- Carries the inner ends of two brush halves in the middle of a pool robot.
- Datum: the brush's axis at the robot's middle; x across, y to the rear, z up.
- Each half has a bore, 8.3 mm across and 13 mm deep, that starts at x = ±2 and turns at about 95 rpm.
- The hull's flat underside is at z = 42.8. Its screw holes, 2.3 mm pilots, are at (22, −23.9) and (−22, 24.1).
- The brushes are 36 mm across their sleeves. Fins of 38.9 mm radius fill x = 2 to 17 and everything from 27 mm outward, on both sides.
- It comes off downward together with both brushes, and its screws must be reached from below past them.
- Load: 40 N on each half's bore, in any direction across the axis.
- Wet and sandy, no grease; 30,000 a year.

Only 4 mm separates the two halves, so the middle is a 3.2 mm plate with 0.4 mm to each side. It widens upward to the hull.

The screws can't sit in that gap. Two feet reach out, one to each side, to screws at x = ±22, in the space between the groups of fins. A screwdriver passes there beside the sleeve, since the screws stand 24 mm off the axis and the sleeve ends at 18 mm. The feet stay above the fins' sweep.

The feet are 6 mm thick, because 3 mm would be too weak. When both halves push fore or aft, 80 N acts 42.8 mm under the hull, and the plate tips about one end of its top edge. The screw 52.5 mm from there then pulls on its foot with up to 80 × 42.8 / 52.5 = 65 N. At the root of a 3 mm foot, 9 × 3.2 mm and 20.4 mm from the screw, that would make 65 × 20.4 / 15.4 = 86 MPa, and acetal yields at about 65 MPa. At 6 mm the root is 9 × 6.2 mm and sees 65 × 20.4 / 57.7 = 23 MPa, and the feet still clear the fins by 2 mm. Their screws are 13 mm long, to hold 7 mm deep in the hull.

A trunnion on each face, 7.9 mm across at its tip, reaches to 14 mm. It is hollow, to keep the wall even. Even with the 40 N at its tip, its root sees 40 × 12.4 / 51 = 10 MPa. Acetal suits a bearing that runs wet against plastic, because it hardly swells. It is one injection moulding, with a slide for the screw holes.

The model, in CadQuery:

```python
"""Brush support. The origin is the brief's datum, but here x runs to the rear, y up and z across."""

import math
import cadquery as cq

DRAFT = 0.6
LEAN = math.tan(math.radians(DRAFT))
SIDES = (1, -1)
CLEAR_S = 1.6
AXLE_Y = 120
AXLE_Z = 65
MODULE = 2
RING_TEETH = 52
SMALL_TEETH = 16
RING_GAP = MODULE * (RING_TEETH - SMALL_TEETH) / 2
BRUSH_ANGLE = 228  # from the front axle; each soft fin sweeps 0.7 deeper than the tracks stand, and bends on the floor
BRUSH_Y = -AXLE_Y + RING_GAP * math.cos(math.radians(BRUSH_ANGLE))
BRUSH_Z = AXLE_Z + RING_GAP * math.sin(math.radians(BRUSH_ANGLE))
SLEEVE_R = 18
CORE_FROM = 2
TRUNNION_R = 4
SUPPORT_SCREWS, SUPPORT_FOOT = [(22, -168), (-22, -120)], (9, 6)  # driven from below between two groups of fins, so the hull stays shut for a brush change
ROOF_Z = 81


def peg(r, tip, root):
    """A round boss of radius r at its tip, with draft toward its root."""
    length = abs(root - tip)
    return cq.Workplane(obj=cq.Solid.makeCone(r, r + length * LEAN, length, cq.Vector(0, 0, tip), cq.Vector(0, 0, root - tip)))


def rib(x0, x1, y0, y1, tip):
    """A rectangle (x, y), extruded from z = 0 to z = tip, toward which it narrows."""
    plane = cq.Plane(origin=((x0 + x1) / 2, (y0 + y1) / 2, 0), xDir=(1, 0, 0), normal=(0, 0, math.copysign(1, tip)))
    return cq.Workplane(plane).rect(x1 - x0, y1 - y0).extrude(abs(tip), taper=DRAFT)


roof, (front, rear), (wide, thick) = ROOF_Z - BRUSH_Z, [y - BRUSH_Y for _, y in SUPPORT_SCREWS], SUPPORT_FOOT
web = (
    cq.Workplane("XY")
    .polyline([(-15, 6), (15, 6), (rear + wide / 2, roof - thick - 2), (rear + wide / 2, roof), (front - wide / 2, roof), (front - wide / 2, roof - thick - 2)])
    .close()
    .extrude(CORE_FROM - 0.4, both=True)
)
support = cq.Workplane("XY").circle(SLEEVE_R).extrude(CORE_FROM - 0.4, both=True).union(web)

for x, y in SUPPORT_SCREWS:  # a foot to each side
    support = support.union(rib(y - BRUSH_Y - wide / 2, y - BRUSH_Y + wide / 2, roof - thick - abs(x) * LEAN, roof + 1, x + math.copysign(wide / 2, x)))

support = support.cut(cq.Workplane("XY", origin=(0, roof, 0)).box(80, 2, 80, centered=(True, False, True)))
for x, y in SUPPORT_SCREWS:
    support = support.cut(cq.Workplane("XZ", origin=(y - BRUSH_Y, roof, x)).circle(CLEAR_S).extrude(thick + 0.3))

for s in SIDES:
    support = support.union(peg(TRUNNION_R - 0.05, s * (CORE_FROM + 12), 0))
    support = support.cut(peg(1.8, s * 1.2, s * (CORE_FROM + 12)))

result = support
```
